Floor for a hospital robot's base, joined to three steel corner plates. Datum: mast axis; x right, y rear, z from the ground, mm. Top face z 47, nothing below 40. Shell inside: 198.5 from the axis at the front and every 120°, 265.5 midway between; the plates, 124 × 6, stand against the latter.

M4 feet: ballasts (±99; −54, −97, −140), terminal block (−194, −134; −132), battery strap (±115; 85, 115), cable bridges (±116; −58, −44), bulkhead (−24; 187, 229). M5 earth studs: (137, −122), (±203, −42), (−56, 214). Columns at (±172.5, −80): M6 at y −89, −71; 4 mm dowels at −98, −62. M6 spring bolts (±154, 55), each lifting 100 N.

Moving drives fill |x| 125–137, y −77 to 56; to 161, ±42; to 186, ±50. Motors inboard need air. Load 10 kg, wet floors, 20 yearly.

The pan is one flat blank, so the position of every unit bolted to it comes from a single laser cut. I choose S235 because it is welded to steel plates, and 4 mm because an M4 thread then gets 5.7 turns and the units need no nuts underneath. The underside lies at 43 mm.

The edge stays 1 mm inside the shell all round. Each drive gets one stepped opening: 4 mm clear of the tyre fore and aft, with a tongue left standing for the spring bolt. At its rear outer corner the opening leaves a strip about 10 mm wide.

Column bolts pass 6.6 mm holes. The dowel holes are drilled 4.2 mm, so the dowels set the column within 0.1 mm either way and still drop in by hand. Sixteen slots, 50 × 4 mm at 12 mm pitch, let air up under the motors. Powder coat follows the welding, against mop water. It is masked round the four earth studs, whose terminals must lie on bare steel, and the M4 threads and dowel holes are plugged, since a coat of 0.08 mm would take most of the dowels' play.

The model, in FreeCAD:

```python
"""Floor pan. Its underside is z = 0 here, which lies 43 mm above the ground."""

import FreeCAD as App
import Part
from FreeCAD import Vector
from math import radians, sin

CLEAR = {3: 3.4, 4: 4.5, 5: 5.5, 6: 6.6, 8: 9, 10: 11}  # clearance holes, ISO 273
DOWEL_LOOSE = 4.2
FACES = (0, 120, 240)
LONG_FACE, SHORT_FACE, CORNER_R = 200, 267, 20
PANEL_T = 1.5
PAN_T, PAN_PLAY = 4, 1
VENT_L = 50
VENT_W = 4
VENT_PITCH = 12
VENT_COUNT = 8
SIDES = (1, -1)
DRIVE_X = 129
DRIVE_T = 8
GUIDE_Y = -80
GUIDE_H = 24
COLUMN = (25, 45, 88)
COLUMN_GROOVE = (15.1, 1)
COLUMN_BOLTS = 18
COLUMN_DOWELS = 36
COLUMN_X = DRIVE_X + DRIVE_T + GUIDE_H - COLUMN_GROOVE[1] + COLUMN[0] / 2
POST_X = 154
POST_Y = 55
WHEEL_WELL = [(123, -84), (140, -84), (140, -54), (187, -54), (187, 54), (161, 54), (161, 44), (140, 44), (140, 64), (123, 64)]
BALLAST_SCREWS = 99
BALLAST_ROWS = (-140, -97, -54)
TERMINAL_AT = (-164, -132)
TERMINAL_SCREWS = 30
BATTERY_Y = 100
STRAP_SCREWS = (115, 15)
BRIDGE_X = 116
BRIDGE_SCREWS = (-58, -44)
EARTH_STUDS = [(137, -122, 90), (203, -42, 270), (-203, -42, 270), (-56, 214, 0)]  # x, y, turn of the terminal: inlet, right panel, left panel, hatch
BULKHEAD_X = -42
BULKHEAD_Y = 215
BULKHEAD_SCREWS = (18, (-28, 14))


def half_side(near, far):
    """Half the length of a side of the base that lies `near` from the mast, between sides that lie `far` from it."""
    return (far - near / 2) / sin(radians(60))


COLUMN_BOLT_HOLES, COLUMN_DOWEL_HOLES = ([(side * COLUMN_X, GUIDE_Y + way * pitch / 2) for side in SIDES for way in SIDES] for pitch in (COLUMN_BOLTS, COLUMN_DOWELS))
STRAP_HOLES = [(side * STRAP_SCREWS[0], BATTERY_Y + way * STRAP_SCREWS[1]) for side in SIDES for way in SIDES]
FLOOR_BALLAST_HOLES = [(x, y) for y in BALLAST_ROWS for x in (-BALLAST_SCREWS, BALLAST_SCREWS)]
TERMINAL_HOLES = [(TERMINAL_AT[0] + way * TERMINAL_SCREWS, TERMINAL_AT[1]) for way in SIDES]
BRIDGE_HOLES = [(side * BRIDGE_X, y) for side in SIDES for y in BRIDGE_SCREWS]
BULKHEAD_HOLES = [(BULKHEAD_X + BULKHEAD_SCREWS[0], BULKHEAD_Y + y) for y in BULKHEAD_SCREWS[1]]


def rounded_plate(points, r):
    """A plate as thick as the pan, with its upright edges rounded."""
    plate = Part.Face(Part.makePolygon(points + points[:1])).extrude(Vector(0, 0, PAN_T))
    upright = [e for e in plate.Edges if e.BoundBox.ZLength > PAN_T / 2]
    return plate.makeFillet(r, upright)


def base_outline(long_face, short_face, r):
    half = half_side(long_face, short_face)
    points = [App.Rotation(Vector(0, 0, 1), face).multVec(Vector(way * half, -long_face, 0)) for face in FACES for way in (-1, 1)]
    return rounded_plate(points, r)


def wheel_well(side):
    return rounded_plate([Vector(side * x, y, 0) for x, y in WHEEL_WELL[::side]], 3)


def holes(points, diameter):
    return [Part.makeCylinder(diameter / 2, PAN_T, Vector(x, y, 0)) for x, y in points]


def vent(x):
    r = VENT_W / 2
    y = VENT_L / 2 - r
    outline = Part.Wire([
        Part.LineSegment(Vector(x + r, -y, 0), Vector(x + r, y, 0)).toShape(),
        Part.Arc(Vector(x + r, y, 0), Vector(x, y + r, 0), Vector(x - r, y, 0)).toShape(),
        Part.LineSegment(Vector(x - r, y, 0), Vector(x - r, -y, 0)).toShape(),
        Part.Arc(Vector(x - r, -y, 0), Vector(x, -y - r, 0), Vector(x + r, -y, 0)).toShape(),
    ])
    return Part.Face(outline).extrude(Vector(0, 0, PAN_T))


pan = base_outline(LONG_FACE - PANEL_T - PAN_PLAY, SHORT_FACE - PANEL_T - PAN_PLAY, CORNER_R - PANEL_T)
cuts = [wheel_well(side) for side in SIDES]
cuts += holes(COLUMN_BOLT_HOLES, CLEAR[6])
cuts += holes(COLUMN_DOWEL_HOLES, DOWEL_LOOSE)
cuts += holes(FLOOR_BALLAST_HOLES + TERMINAL_HOLES + BRIDGE_HOLES + BULKHEAD_HOLES + STRAP_HOLES, 4)
cuts += holes([(side * POST_X, POST_Y) for side in SIDES], CLEAR[6])
cuts += holes([stud[:2] for stud in EARTH_STUDS], CLEAR[5])
cuts += [vent(side * (i + 0.5) * VENT_PITCH) for side in SIDES for i in range(VENT_COUNT)]  # air comes in under the motors

result = pan.cut(cuts)
Part.show(result)
```
